- Top plate of a turret; a boom's fork is bolted on it.
- Datum: turret axis, x forward.
- Below: the turret's tube, 140 mm outside, 4.5 mm wall.
- Above: the fork's foot, 175 mm in x by 196 mm in y, with eight M10 threads at (±42, ±82) and (±77, ±34). Screws come from below.
- A service hole 84 mm across in the fork's foot must stay open down into the tube.
- Load from the fork: about 7.5 kN down and 1.2 kN m of bending, from any side.
- Dry workshop; 40 a year.

The bolts lie outside the tube, so the plate bends between bolt and wall. Taking the moment on the bolt pattern gives about 3.5 kN on the worst screw at the worst angle. The farthest screws are 22 mm outside the tube, and 15 mm of S235 carries that easily.

The outline repeats the fork's foot, 175 × 196 mm, so the foot is supported to its edges. The centre hole is 104 mm: larger than the service hole above, yet smaller than the tube's 131 mm bore, so the plate covers the whole wall and can be welded to it.

The blank is laser-cut. The eight 11 mm holes are drilled after welding, because the weld's pull would shift them against the fork's threads.

The part in build123d (millimetres):

```python
"""Crown."""

from math import radians, tan
from build123d import *

CROWN_T = 15
CROWN_W = 196
FORK_W = 175
CROWN_SCREWS, BLOCK_SCREWS = ([(i * x, j * y) for i in (1, -1) for j in (1, -1)] for x, y in ((42, 82), (77, 34)))
CLEAR = {3: 3.4, 4: 4.5, 5: 5.5, 6: 6.6, 8: 9, 10: 11, 12: 13.5, 16: 18}
UP = (0, 0, 1)
ON_BASE = (Align.CENTER, Align.CENTER, Align.MIN)


def outline(*corners):
    """A flat outline through corners (x, y) or (x, y, radius)."""
    with BuildSketch(mode=Mode.PRIVATE) as sketch:
        points = [c[:2] for c in corners]
        area = sum(a[0] * b[1] - a[1] * b[0] for a, b in zip(points, points[1:] + points[:1]))
        Polygon(*(points if area > 0 else points[::-1]), align=None)
        for corner in corners:
            if len(corner) > 2:
                fillet(sketch.vertices().sort_by_distance(corner[:2])[0], corner[2])
    return sketch.sketch


def both_halves(*corners):
    """The corners of the right half, and their mirror image."""
    return [*corners, *((-c[0], *c[1:]) for c in reversed(corners))]


def at(point, axis=UP):
    return Plane(origin=point, z_dir=axis).location


def bore(points, way, diameter, depth, blind=False):
    """Holes from the points along the way; a blind one ends in the drill's point."""
    with Locations(*(at(p, way) for p in points)):
        Cylinder(diameter / 2, depth, align=ON_BASE, mode=Mode.SUBTRACT)
        if blind:
            with Locations((0, 0, depth)):
                Cone(diameter / 2, 0, diameter / 2 / tan(radians(59)), align=ON_BASE, mode=Mode.SUBTRACT)


def pierce(points, diameter, thickness):
    bore([(x, y, 0) for x, y in points], UP, diameter, thickness)


with BuildPart() as p:
    extrude(outline(*both_halves((FORK_W / 2, -CROWN_W / 2, 3), (FORK_W / 2, CROWN_W / 2, 3))), CROWN_T)
    pierce([(0, 0)], 104, CROWN_T)
    pierce(CROWN_SCREWS + BLOCK_SCREWS, CLEAR[10], CROWN_T)

result = p.part
```
